A spraying drone's front and rear decks are joined by a rail on each side of its tank. This is the left one, seen from the front; 1,000 a year.

Datum: the middle front joint screw, with the rail's line running aft to the middle rear one, 588 mm away.
- Each deck offers a flat block to the inner face, with three M8 threads at 28 mm pitch. Their line falls aft at 21.9° to the rail's. The outer two have 12 mm dowel seats.
- Outer face: load sensors at 165 and 488 mm, each on two M4 screws 24 mm apart, their line falling aft at 14.9°.
- Outer face: arm clips at 65 mm (15 mm above the line) and 324 mm (5 mm below), each on two M4 screws 20 mm apart, parallel to the joint screws.
- Two 8 mm power cables and thinner leads run from deck to deck, protected by the rail. A rubber guard glued to each end keeps them off its edges.
- Peak rotor thrust bends the ends with up to 390 N m.
- Spray mist and daily washing.

Cables have to pass and bending dominates, so a box tube standing on edge does both jobs. I take 6061-T6, 30 × 60 mm with 4 mm walls, sawn to 688 mm and drilled in a jig. Through an outer joint screw, whose holes lie 10 mm off the centre line, 390 N m gives about 48 MPa.

The joint decides the wall. The two dowels are 56 mm apart, so each takes up to 7 kN, and a 12 mm sleeve, which ends 0.5 mm short of the wall's far face to let the washer clamp, bears 166 MPa on the other 3.5 mm. I ream those two holes and leave the middle one at 9 mm for its screw.

Screws through both walls would crush the tube. Instead, 17 mm holes in the outer wall let screws and washers in, and they clamp the inner wall alone. The sensors and clips need only M4, tapped straight into the outer wall. Anodising and lacquer keep the spray off.

The part in build123d (millimetres):

```python
"""Left rail. The origin is the middle of its length and section: x toward the tank, y aft along the rail, z up. The middle front joint screw is at y = -294."""

import math
from build123d import *

FRONT, REAR = -1, 1
LEFT = -1
PITCH = {3: 0.5, 4: 0.7, 5: 0.8, 6: 1.0, 8: 1.25, 10: 1.5}
CLEAR = {3: 3.4, 4: 4.5, 5: 5.5, 6: 6.6, 8: 9.0}
DECK_TILT = 7
DECK_Y = {FRONT: -416, REAR: 321}
DECK_Z = {FRONT: 462, REAR: 592}
RAIL_W, RAIL_H, RAIL_X = 30, 60, 190
RAIL_WALL, RAIL_SEAT, RAIL_BOLT_STEP, RAIL_OVERHANG, RAIL_ACCESS_D = 4, 85, 28, 50, 17
DOWEL_D = 12
RAIL_IN, RAIL_OUT = RAIL_X - RAIL_W / 2, RAIL_X + RAIL_W / 2
CLIP_REACH = {FRONT: 140, REAR: 328}
CLIP_SCREW_Y = {FRONT: 16, REAR: -6}
CLIP_SCREW_Z = 10
WEIGH_Y, WEIGH_RISE, WEIGH_SCREW = {FRONT: -172, REAR: 140}, 74, 12


def tan(degrees):
    return math.tan(math.radians(degrees))


def point(frame, x=0, y=0, z=0):
    return (frame * Pos(x, y, z)).position


def way(frame, x=0, y=0, z=0):
    return (point(frame, x, y, z) - frame.position).normalized()


def rod(start, end, d, end_d=None):
    start, end = Vector(start), Vector(end)
    plane = Plane(start, z_dir=end - start)
    return Solid.make_cone(d / 2, end_d / 2, (end - start).length, plane) if end_d else Solid.make_cylinder(d / 2, (end - start).length, plane)


def hole(at, along, d, depth, kind="drill", blind=False, pitch=None):
    """One entry of a hole table; kind is drill, ream or tap."""
    return {"at": Vector(at), "along": Vector(along).normalized(), "d": d, "depth": depth, "kind": kind, "blind": blind, "pitch": pitch or PITCH.get(d)}


def drill(table):
    """Cuts a hole table into the part that is being built; a blind thread has three pitches of core hole under it."""
    tools = []
    for h in table:
        tools.append(rod(h["at"], h["at"] + h["along"] * h["depth"], h["d"]))
        if h["kind"] == "tap" and h["blind"]:
            tools.append(rod(h["at"], h["at"] + h["along"] * (h["depth"] + 3 * h["pitch"]), h["d"] - h["pitch"]))
    cut(*tools)


def cut(*tools):
    add(list(tools), mode=Mode.SUBTRACT)


def deck(end):
    return Pos(0, DECK_Y[end], DECK_Z[end]) * Rot(-DECK_TILT, 0, 0)


RAIL_ENDS = [point(deck(end), 0, -end * RAIL_SEAT) for end in (FRONT, REAR)]
RAIL_L = round((RAIL_ENDS[1] - RAIL_ENDS[0]).length) + 2 * RAIL_OVERHANG
RAIL_SLOPE = (RAIL_ENDS[1] - RAIL_ENDS[0]).get_angle(Vector(0, 1, 0))


def rail(side):
    return Pos((RAIL_ENDS[0] + RAIL_ENDS[1]) / 2 + Vector(side * RAIL_X, 0, 0)) * Rot(RAIL_SLOPE, 0, 0)


def rail_height(y):
    return RAIL_ENDS[0].Z + (y - RAIL_ENDS[0].Y) * tan(RAIL_SLOPE)


def weigh_place(end, side):
    return Pos(side * RAIL_X, WEIGH_Y[end], round(rail_height(WEIGH_Y[end])) + WEIGH_RISE) * Rot(0, 0, 90 - 90 * side)


def rail_bolts(end, side):
    return [deck(end) * Pos(side * RAIL_IN, -end * (RAIL_SEAT + k * RAIL_BOLT_STEP), 0) * Rot(0, side * 90, 0) for k in (-1, 0, 1)]


def weigh_screws(end, side):
    return [weigh_place(end, side) * Pos(RAIL_W / 2, y, -WEIGH_RISE) * Rot(0, 90, 0) for y in (-WEIGH_SCREW, WEIGH_SCREW)]


def clip_place(end, side):
    """On the rail's outer face, level with the folded arm: x outward, y up, z along the deck."""
    return Plane(point(deck(end), side * RAIL_OUT, -end * CLIP_REACH[end]), (side, 0, 0), way(deck(end), y=-side)).location


def clip_drop(end):
    """Height of the rail's centre line over the folded arm, at the clip."""
    return round(-end * (CLIP_REACH[end] - RAIL_SEAT) * tan(RAIL_SLOPE + DECK_TILT))


def clip_screws(end, side):
    return [clip_place(end, side) * Pos(0, clip_drop(end) + CLIP_SCREW_Y[end], z) * Rot(0, 90, 0) for z in (-CLIP_SCREW_Z, CLIP_SCREW_Z)]


def rail_holes(side):
    table, home = [], rail(side).inverse()
    for end in (FRONT, REAR):
        for k, bolt in enumerate(rail_bolts(end, side)):
            table.append(hole(point(home * bolt, z=RAIL_W), (-side, 0, 0), RAIL_ACCESS_D, RAIL_WALL + 1))
            table.append(hole(point(home * bolt), (side, 0, 0), *((CLEAR[8], RAIL_WALL + 1) if k == 1 else (DOWEL_D, RAIL_WALL + 1, "ream"))))
        table += [hole(point(home * screw), (-side, 0, 0), 4, RAIL_WALL + 1, "tap") for screw in weigh_screws(end, side) + clip_screws(end, side)]
    return table


side = LEFT

with BuildPart() as part:
    with BuildSketch(Plane.XZ):
        Rectangle(RAIL_W, RAIL_H)
        Rectangle(RAIL_W - 2 * RAIL_WALL, RAIL_H - 2 * RAIL_WALL, mode=Mode.SUBTRACT)
    extrude(amount=RAIL_L / 2, both=True)
    drill(rail_holes(side))

result = part.part
```
